In a regulator's adjuster, a turning screw has to press on a coil spring that doesn't turn. Design the piece between them.

Datum is the face on which the spring rests, positive toward the spring. The spring is 25 mm outside and 17 mm inside, with ground ends, and pushes with up to 680 N, or 880 N under excess pressure. The screw's tip is 6 mm in diameter, rounded at 2 mm radius to a 2 mm flat, which stands at +1 mm. A 15 mm collar on the screw lies at −2.5 mm and must not touch.

Both travel 9.75 mm along a slightly tapered bore, 29 mm wide at the lower end of travel and wider above. The piece must keep spring and screw on one axis. The tip runs greased. Air in the housing can be damp. 20,000 a year.

A flat plate would carry the load but wouldn't centre the spring. A dimple pressed into 2 mm sheet does, and lets the screw bear above the spring's seat, so the part is stamped from S355 steel and zinc plated.

The dimple rises 3 mm. Outside, its blend ends at 17 mm, where the spring's bore fits round it. Inside, it is a hollow that narrows from 17 mm to a 6.3 mm flat, on which the tip bears. The hollow catches the tip only roughly: with its rounded edge, the tip could stray 1.8 mm before it met the slope. The rim does the centring. The flat lies at +1 mm, where the tip ends. With the underside at −2 mm, the screw's collar stays 0.5 mm clear.

The rim is 28.4 mm across, so it slides in the bore with about 0.3 mm a side at the narrow end and a little more above. That keeps the button on the screw's axis, but doesn't stop it tipping, as the 2 mm thick rim measures only 28.5 mm from corner to corner. The spring's ground end keeps it square, and the tip bears 1 mm above that end, so the load rights the button. Rounded bends keep the sheet at nearly one thickness.

The model, in CadQuery:

```python
"""Spring button."""

import cadquery as cq

BUTTON_D, BUTTON_T, DIMPLE_TOP, DIMPLE_BASE, DIMPLE_H = 28.4, 2, 7, 15, 3
BUTTON_UNDER = [(0, DIMPLE_H - BUTTON_T), (DIMPLE_TOP, DIMPLE_H - BUTTON_T, 1), (DIMPLE_BASE, -BUTTON_T, 1 + BUTTON_T)]
BUTTON_OVER = [(0, DIMPLE_H), (DIMPLE_TOP + BUTTON_T * 2 / 3, DIMPLE_H, 1 + BUTTON_T), (DIMPLE_BASE + BUTTON_T * 2 / 3, 0, 1)]


def spun(*corners):
    """A solid of revolution through (diameter, z) or (diameter, z, radius)."""
    points = [(d / 2, z) for d, z, *_ in corners]
    half = cq.Sketch().polygon([*points, points[0]])
    for d, z, r in (c for c in corners if len(c) == 3):
        half = half.vertices(cq.selectors.NearestToPointSelector((d / 2, z, 0))).fillet(r).reset()
    return cq.Workplane("XZ").placeSketch(half).revolve(360, (0, 0, 0), (0, 1, 0))


button = spun(*BUTTON_UNDER, (BUTTON_D, -BUTTON_T), (BUTTON_D, 0), *BUTTON_OVER[::-1])

result = button
```
